- Two of these stiffen the deck under an overhead carriage and carry it between two cross tubes.
- Datum: middle of the underside, x along the track.
- The tubes' faces stand at x = ±180 mm. An M8 × 60 screw comes through each 40 mm tube, 12 mm above the datum.
- The deck lies against the underside and is held by M6 screws at x = −140, 0 and 140 mm.
- In an emergency stop each piece may have to take a 300 N m pitching moment and 200 N of weight, both at x = 62 mm.
- Screws at the ends are tightened to 15 N m.
- Make 12 a year; studio use, in view of the lights.

With the deck's help left out, the moment at x = 62 mm is 300 × 242 / 360 = 202 N m, plus 16 N m from the weight. A solid 24 mm square bar has a modulus of 2,304 mm³, so it sees about 95 MPa. 6061-T6 carries that with more than twice in hand.

The solid bar also gives depth for threads. Each end has an M8 thread 23 mm deep at mid-height, which takes the 20 mm of screw that comes out of the tube. Three M6 threads, 15 mm deep, hold the deck from below.

The end reaction is about 970 N. The M8 screw clamps with some 9 kN, so friction carries it.

The bar is milled to exactly 360 mm, because its end faces set the distance between the tubes. Black anodising keeps it from glinting under the lights.

The part in OpenSCAD (millimetres):

```openscad
// Bearer.

$fn = 96;

PITCH = [[3, 0.5], [4, 0.7], [5, 0.8], [6, 1], [8, 1.25], [10, 1.5]];
TAP_DRILL = [[3, 2.5], [4, 3.3], [5, 4.2], [6, 5], [8, 6.8], [10, 8.5]];
TUBE = 40;
CRADLE_X = 200;
DECK_L = 2 * CRADLE_X - TUBE;
DECK_SCREW_X = [-140, 0, 140];
BEARER = 24;
SIDES = [-1, 1];
eps = 0.01;

// A hole sunk down from the origin into a face that looks along z.
module hole(d, depth) {
    translate([0, 0, -depth])
        cylinder(d = d, h = depth + eps);
}

// A blind thread, drilled three pitches deeper.
module tapped(d, depth) {
    hole(d, depth);
    hole(lookup(d, TAP_DRILL), depth + 3 * lookup(d, PITCH));
}

difference() {
    translate([-DECK_L / 2, -BEARER / 2, 0])
        cube([DECK_L, BEARER, BEARER]);

    for (x = DECK_SCREW_X)
        translate([x, 0, 0])
            rotate([180, 0, 0])
                tapped(6, 15);

    for (s = SIDES)
        translate([s * DECK_L / 2, 0, BEARER / 2])
            rotate([0, s * 90, 0])
                tapped(8, 23);
}
```
